Close the low stretch in the round wall of a welding robot's turret, where cables leave it.

Datum: the turret's axis and the top of its rim. The wall's outside is 220 mm in radius. Between −7° and 61° it stands only 21 mm above the rim. Past −7° it is 101 mm high, and past 61° 49 mm. A flat steel cover plate, 222 mm in radius, lies with its underside 86 mm above the rim and must be carried along this edge. The wall has M5 threads 11 mm above the rim at 0°, 25° and 52°, anticlockwise from above.

Three lines of 16, 8 and 8 mm leave together through a grommet for a 35 mm hole, at 1° and 56 mm up. Two blind grommets for 20 mm holes close spare outlets at 19° and 27°, 61 mm up. Spatter and splashes reach the outside. Yearly need: 400.

This is a curved wall that keeps spatter off cables and holds up the edge of a plate. Mild steel sheet, 2 mm thick, is enough. It resists spatter and can be welded to the steel cover plate, so the two come off as one cover. It is laser cut flat with all its holes and then rolled, which needs no tool of its own.

The inside radius is 220 mm, to lie against the wall, and the outside is flush with the plate at 222. It runs from −9° to 63°, so it overlaps the higher wall by 2°, nearly 8 mm, at each end. At 63° that wall is only 49 mm high, so the top 37 mm of the sheet has no wall behind it there, and the way in over the wall beyond stays open. It starts 3 mm above the rim and rises 83 mm to the plate.

Three 5.5 mm holes meet the M5 threads, with their centres 8 mm above the lower edge. The 35 mm outlet keeps 12.5 mm of sheet above it, and its lower edge clears the low wall by 17.5 mm. The two 20 mm holes take the blind grommets.

CAD program (FreeCAD, mm):

```python
"""Cover skirt. z = 0 lies 191 mm below the top of the rim, and the brief's 0° is at -98° here."""

import FreeCAD as App
import Part
from FreeCAD import Vector

CLEAR = {3: 3.4, 4: 4.5, 5: 5.5, 6: 6.6, 8: 9, 10: 11, 12: 13.5, 16: 17.5}
ORIGIN = Vector(0, 0, 0)
AHEAD = Vector(1, 0, 0)
UP = Vector(0, 0, 1)
PAN_R = 220
COVER_FROM = -107
COVER_TO = -35
SKIRT_T = 2
COVER_Z = 277
SKIRT_PORT_TURN, SKIRT_PORT_Z, SKIRT_PORT_D = -97, 247, 35
SPARE_TURNS, SPARE_Z, SPARE_D = (-79, -71), 252, 20  # spare ports, shut by blind grommets
SKIRT_FOOT, SKIRT_SCREW_Z, SKIRT_ANGLES = 194, 202, (-98, -73, -46)


def drilled(d, depth, turn, z):
    start = Vector(PAN_R + SKIRT_T - depth, 0, z)
    return Part.makeCylinder(d / 2, depth + 1, start, AHEAD).rotated(ORIGIN, UP, turn)


SKIRT_SCREWS = [drilled(CLEAR[5], 2 * SKIRT_T, angle, SKIRT_SCREW_Z) for angle in SKIRT_ANGLES]
SKIRT_PORT = drilled(SKIRT_PORT_D, 2 * SKIRT_T, SKIRT_PORT_TURN, SKIRT_PORT_Z)
SPARE_PORTS = [drilled(SPARE_D, 2 * SKIRT_T, turn, SPARE_Z) for turn in SPARE_TURNS]

profile = Part.Face(Part.makePolygon([
    Vector(PAN_R, 0, SKIRT_FOOT),
    Vector(PAN_R, 0, COVER_Z),
    Vector(PAN_R + SKIRT_T, 0, COVER_Z),
    Vector(PAN_R + SKIRT_T, 0, SKIRT_FOOT),
    Vector(PAN_R, 0, SKIRT_FOOT),
]))
skirt = profile.rotated(ORIGIN, UP, COVER_FROM).revolve(ORIGIN, UP, COVER_TO - COVER_FROM)
for tool in SKIRT_SCREWS + [SKIRT_PORT] + SPARE_PORTS:
    skirt = skirt.cut(tool)

result = skirt
Part.show(result)
```
